The wheel of a small robot car consists of two flanges full of rollers. This part joins them to the gearmotor's shaft and fills the visible outer face.

Datum: wheel axis z, mid-plane z = 0, outward positive.
- Shaft: comes from −z and ends at z = −9.6. It is 5.4 mm across, 3.7 mm across two flats that start at z = −17.4, with a 1.7 mm bore 9 mm deep in its end.
- Gearbox face: z = −18.6.
- Flange recess: floor at z = 2, radius 14.1 mm there and 14.3 mm at z = 14.2.
- Flange floors fill z = −2 to 2, with an 8.6 mm centre hole and five 2.4 mm holes at radius 7.5 mm, 72° apart.
- Torque 0.08 N m at stall; wheel load 4 N.
- The wheel must come off, and open, with a screwdriver from outside and inside respectively.
- 8,000 a year.

The shaft sets the form: a stem must pass through both flange floors and reach back to z = −17.2 to gain 7.6 mm of grip on the flats. Stall torque then presses the flats with about 80 x 6/(7.6 x 3.9²) = 4 MPa, which ABS bears easily. The socket is 0.26 mm wider than the shaft at its mouth and tapers inward, for both draft and a closer fit.

A 2 mm web closes the socket. The centre screw bears on it from a 4.8 mm well and cuts into the shaft's bore.

Five spokes fork at about 7.4 mm radius, and a screw post stands at each fork, so the flange screws pull where the ribs meet. A 9.5 mm tapping screw through 4 mm of flange floor gets 5.5 mm of post. The rim is about 1.5 mm thick with 1° draft. The outer face is dished. Injection moulding makes all of this in one piece.

The part in CadQuery (millimetres):

```python
"""Wheel hub."""

import math
import cadquery as cq

WHEEL_X = 75
GEARBOX_X = 47
SHAFT_D = 5.4
SHAFT_FLATS = 3.7
SHAFT_END = 18.4
CUP_FLOOR = 2
CUP_RIM_Z = 14.2
CREST_Z = 15
DRAFT = 1
SPOKES, SPOKE_W, FORK_R = 5, 1.7, 7.4
HUB_R, HUB_RIM, HUB_BOSS_D, HUB_DISH = 14, 1.5, 8.4, 1.6
HUB_SCREW_R, HUB_POST_D, HUB_POST_TOP, HUB_PILOT = 7.5, 4.6, 10, 1.7
SOCKET_FLOOR = GEARBOX_X + SHAFT_END - WHEEL_X
STEM_END, WEB, KEY_WELL_D, SOCKET_PLAY = -17.2, 2, 4.8, 0.26
LEAN_IN = math.tan(math.radians(DRAFT))


def polar(r, degrees):
    return cq.Vector(r * math.cos(math.radians(degrees)), r * math.sin(math.radians(degrees)), 0)


def flatted(plane, d, flats):
    r, x = d / 2, flats / 2
    y = math.sqrt(r**2 - x**2)
    return (
        cq.Workplane(plane)
        .moveTo(x, -y)
        .lineTo(x, y)
        .threePointArc((0, r), (-x, y))
        .lineTo(-x, -y)
        .threePointArc((0, -r), (x, -y))
        .close()
    )


def revolved(points):
    return cq.Workplane("XZ").polyline(points).close().revolve(360, (0, 0, 0), (0, 1, 0))


def hub_well():
    """Takes the centre screw and the driver."""
    floor = SOCKET_FLOOR + WEB
    depth = CREST_Z - floor
    return cq.Workplane(
        obj=cq.Solid.makeCone(KEY_WELL_D / 2, KEY_WELL_D / 2 + LEAN_IN * depth, depth, cq.Vector(0, 0, floor))
    )


def hub_rib(start, end):
    along = end - start
    high = CUP_RIM_Z - CUP_FLOOR
    foot, top = SPOKE_W / 2, SPOKE_W / 2 - LEAN_IN * high
    plane = cq.Plane(
        origin=(start.x, start.y, CUP_FLOOR),
        xDir=along.cross(cq.Vector(0, 0, -1)),
        normal=along,
    )
    return (
        cq.Workplane(plane)
        .polyline([(-foot, 0), (foot, 0), (top, high), (-top, high)])
        .close()
        .extrude(along.Length)
    )


def hub_cones(r1, r2, height):
    cone = cq.Solid.makeCone(r1, r2, height)
    return (
        cq.Workplane("XY", origin=(0, 0, CUP_FLOOR))
        .polarArray(HUB_SCREW_R, 0, 360, SPOKES)
        .eachpoint(lambda loc: cone.moved(loc))
    )


def make_wheel_hub():
    high = CUP_RIM_Z - CUP_FLOOR
    lean, boss = LEAN_IN * high, HUB_BOSS_D / 2
    fork = polar(FORK_R, 0)
    ribs = [
        hub_rib(polar(boss - 1, 0), polar(FORK_R + 0.3, 0)),
        *[hub_rib(fork - cq.Vector(0.4, 0, 0), polar(HUB_R - 0.9, s * 90 / SPOKES)) for s in (1, -1)],
    ]

    rim = revolved([
        (HUB_R, CUP_FLOOR),
        (HUB_R - lean, CUP_RIM_Z),
        (HUB_R - HUB_RIM, CUP_RIM_Z),
        (HUB_R - HUB_RIM - lean, CUP_FLOOR),
    ])
    stem = revolved([
        (0, STEM_END),
        (boss - LEAN_IN * (CUP_FLOOR - STEM_END), STEM_END),
        (boss, CUP_FLOOR),
        (boss - 0.6, CUP_RIM_Z),
        (0, CUP_RIM_Z),
    ])
    hub = rim.union(stem)
    for spoke in range(SPOKES):
        for rib in ribs:
            hub = hub.union(rib.rotate((0, 0, 0), (0, 0, 1), spoke * 360 / SPOKES))

    hub = hub.union(hub_cones(HUB_POST_D / 2, HUB_POST_D / 2 - 0.4, HUB_POST_TOP - CUP_FLOOR))
    hub = hub.cut(hub_cones(HUB_PILOT / 2 + 0.04, HUB_PILOT / 2 - 0.04, 6.5))

    # the dished face
    hub = hub.cut(revolved([
        (0, CUP_RIM_Z - HUB_DISH),
        (boss + 1, CUP_RIM_Z - HUB_DISH),
        (HUB_R - HUB_RIM + 0.2, CUP_RIM_Z + 0.1),
        (0, CUP_RIM_Z + 0.1),
    ]))
    hub = hub.cut(hub_well())

    # socket for a TT gearmotor's shaft
    socket = flatted(
        cq.Plane(origin=(0, 0, STEM_END), xDir=(1, 0, 0), normal=(0, 0, 1)),
        SHAFT_D + SOCKET_PLAY,
        SHAFT_FLATS + SOCKET_PLAY,
    ).extrude(SOCKET_FLOOR - STEM_END, taper=0.55)
    hub = hub.cut(socket)
    reach = SHAFT_D / 2 + 0.5
    mouth = cq.selectors.BoxSelector(
        (-reach, -reach, STEM_END - 0.1), (reach, reach, STEM_END + 0.1), boundingbox=True
    )
    hub = hub.edges(mouth).chamfer(0.3)

    return hub.cut(cq.Workplane("XY", origin=(0, 0, SOCKET_FLOOR)).circle(1.2).extrude(WEB))


result = make_wheel_hub()
```
